Design the bracket that carries a TIG torch and its wire drive on a welding robot. Datum: centre of the bracket's rear mounting face, x outward along the robot's last axis, z up.

It is clamped between two 70 mm insulating discs by four M5 screws evenly spaced on a 50 mm circle, one of them straight above the centre, each in a 7 mm sleeve. The torch, 22 mm across, points 50° below x, and its tip lies on x at 294 mm.

Clamp and wire drive hang under a face square to the torch, 226 mm above its tip. On the line from torch to mounting, measured from the torch's axis: clamp screws M5 at 24 and 40 mm, 5 mm wire stem at 50 mm, drive screws M5 at 62 and 118 mm, and the drive's 34 mm neck at 90 mm.

Allow 150 N square to that face at the torch. Spatter and heat are normal. 200 a year.

One piece of 6 mm S355 sheet, laser cut and bent once, sets the torch angle without a joint that could slip. The 50° bend has a 10 mm inside radius.

The foot is a 70 mm disc to match the insulators, with 7.2 mm holes for the sleeves. The arm is 60 mm wide, then tapers to 24 mm and ends 14 mm from the torch's axis, 3 mm clear of its body. All screw holes in the arm, and the wire stem's hole, are 5.5 mm.

The drive's neck passes a 36 mm opening, which leaves two 12 mm strips. This is the weak section: 150 N × 90 mm = 13.5 N m over 24 × 6² / 6 = 144 mm³ gives 94 MPa, about a quarter of the yield stress.

The part in FreeCAD (millimetres):

```python
"""Torch holder. The origin is the wrist centre, on the robot's last axis, 125 mm behind the centre of the rear mounting face; x points outward, z up."""

import math

import FreeCAD as App
import Part
from FreeCAD import Vector

CLEARANCE = {3: 3.4, 4: 4.5, 5: 5.5, 6: 6.6, 8: 9, 10: 11, 12: 13.5, 16: 17.5}
FLANGE_X = 88  # wrist centre to tool face
SENSOR_L = 32
SENSOR_PCD = 50
CAP_D = 70
TORCH_DISC_T = 5
TORCH_SLEEVE_HOLE = 7.2
HOLDER_T, HOLDER_W, HOLDER_RISE, HOLDER_BEND, HOLDER_R = 6, 60, 48, 50, 10
TORCH_X = 182
CLAMP_SCREWS = (-24, -40)
FEEDER_X = 92
WIRE_X = -50
X = Vector(1, 0, 0)
Y = Vector(0, 1, 0)
Z = Vector(0, 0, 1)

SENSOR_END = FLANGE_X + SENSOR_L
HOLDER_X = SENSOR_END + TORCH_DISC_T
ARM_FRAME = App.Placement(
    Vector(HOLDER_X + HOLDER_T + HOLDER_R, 0, HOLDER_RISE), App.Rotation(Y, HOLDER_BEND - 90)
) * App.Placement(Vector(0, 0, HOLDER_R + HOLDER_T), App.Rotation())
FEEDER_SCREWS = [FEEDER_X + x for x in (-28, 28)]


def holder_arm():
    """The flat arm with its holes, from the end of the bend; it climbs at 40 degrees to x."""
    points = [
        (0, -HOLDER_W / 2),
        (FEEDER_X + 40, -HOLDER_W / 2),
        (TORCH_X - 14, -12),
        (TORCH_X - 14, 12),
        (FEEDER_X + 40, HOLDER_W / 2),
        (0, HOLDER_W / 2),
    ]
    outline = Part.makePolygon([Vector(x, y, 0) for x, y in points + points[:1]])
    arm = Part.Face(outline).extrude(Z * -HOLDER_T)
    screws = FEEDER_SCREWS + [TORCH_X + x for x in (*CLAMP_SCREWS, WIRE_X)]
    holes = [Part.makeCylinder(CLEARANCE[5] / 2, HOLDER_T + 2, Vector(x, 0, -HOLDER_T - 1)) for x in screws]
    holes.append(Part.makeCylinder(18, HOLDER_T + 2, Vector(FEEDER_X, 0, -HOLDER_T - 1)))
    return arm.cut(holes).transformed(ARM_FRAME.toMatrix())


def holder_foot():
    w, r = HOLDER_W / 2, CAP_D / 2
    z = math.sqrt(r**2 - w**2)  # where the sides meet the disc
    low_right, low_left = Vector(HOLDER_X, w, z), Vector(HOLDER_X, -w, z)
    top_right, top_left = Vector(HOLDER_X, w, HOLDER_RISE), Vector(HOLDER_X, -w, HOLDER_RISE)
    outline = Part.Wire([
        Part.Arc(low_right, Vector(HOLDER_X, 0, -r), low_left).toShape(),
        Part.LineSegment(low_left, top_left).toShape(),
        Part.LineSegment(top_left, top_right).toShape(),
        Part.LineSegment(top_right, low_right).toShape(),
    ])
    foot = Part.Face(outline).extrude(X * HOLDER_T)
    p = SENSOR_PCD / 2
    holes = [
        Part.makeCylinder(TORCH_SLEEVE_HOLE / 2, HOLDER_T + 2, Vector(HOLDER_X - 1, y, z), X)
        for y, z in ((p, 0), (0, p), (-p, 0), (0, -p))
    ]
    return foot.cut(holes)


centre = Vector(HOLDER_X + HOLDER_T + HOLDER_R, 0, HOLDER_RISE)
section = Part.Face(Part.makePolygon([
    Vector(HOLDER_X, -HOLDER_W / 2, HOLDER_RISE),
    Vector(HOLDER_X + HOLDER_T, -HOLDER_W / 2, HOLDER_RISE),
    Vector(HOLDER_X + HOLDER_T, HOLDER_W / 2, HOLDER_RISE),
    Vector(HOLDER_X, HOLDER_W / 2, HOLDER_RISE),
    Vector(HOLDER_X, -HOLDER_W / 2, HOLDER_RISE),
]))
bend = section.revolve(centre, Y, HOLDER_BEND)
holder = holder_foot().multiFuse([bend, holder_arm()]).removeSplitter()

result = holder
Part.show(result)
```
